- Closes the hollow plunger of a small screw drive in a prosthetic hand: grease in, grit out.
- Seat: a 3.2 mm drilled bore in a bronze plunger, opening into the root of a fork at the plunger's front.
- In the fork, a link's eye swings as close as 0.9 mm from that root.
- Behind, with the drive fully drawn in, the tip of a steel screw comes within 2.1 mm of the root.
- No load beyond the drag of grease; it must not creep over years of strokes.
- Never removed.
- 2,000 a year.

All that is asked is a tight disc that stays in place, so it is a brass slug turned from bar. Brass is soft enough to press into bronze without splitting it, and it does not rust.

The diameter is 3.27 mm in a bore drilled 3.2 mm. A drill of this size can cut 0.1 mm large, which would use up the 0.07 mm of squeeze and leave the plug loose. So each bore is tried with a 3.25 mm pin before the plug goes in; if the pin enters, that plunger gets a plug turned 0.05 mm larger than its bore. The 0.02 mm or more of squeeze that is then left seals the bore and holds the plug without adhesive, which grease would spoil.

The length is 1.5 mm. Pressed in level with the fork's root, it leaves the link's eye its full 0.9 mm, and about 0.6 mm remains before the screw's tip at the end of the stroke.

One edge has a 0.2 mm chamfer to start it straight. The other stays square, so the full remaining length grips.

The part in FreeCAD (millimetres):

```python
"""Plunger plug. It shuts the bore behind the fork: grease stays in, and grit out.

The origin is the middle of the chamfered end, which goes in first; z points to the fork, whose root lies at z = 1.5.
"""

import FreeCAD as App
import Part
from FreeCAD import Vector

PLUNGER_BORE_D = 3.2
PLUG_LONG = 1.5
PLUG_PRESS = 0.07


def turned(profile):
    """Revolves (radius, z) corners about z."""
    points = [Vector(radius, 0, z) for radius, z in profile]
    face = Part.Face(Part.makePolygon(points + points[:1]))
    return face.revolve(Vector(0, 0, 0), Vector(0, 0, 1), 360)


def slug(bore, d, length, edge=0.2):
    """The profile of a tube with only a lead-in at its start."""
    return [(bore / 2, 0), (d / 2 - edge, 0), (d / 2, edge), (d / 2, length), (bore / 2, length)]


PLUG_PROFILE = slug(0, PLUNGER_BORE_D + PLUG_PRESS, PLUG_LONG)

result = turned(PLUG_PROFILE)
Part.show(result)
```
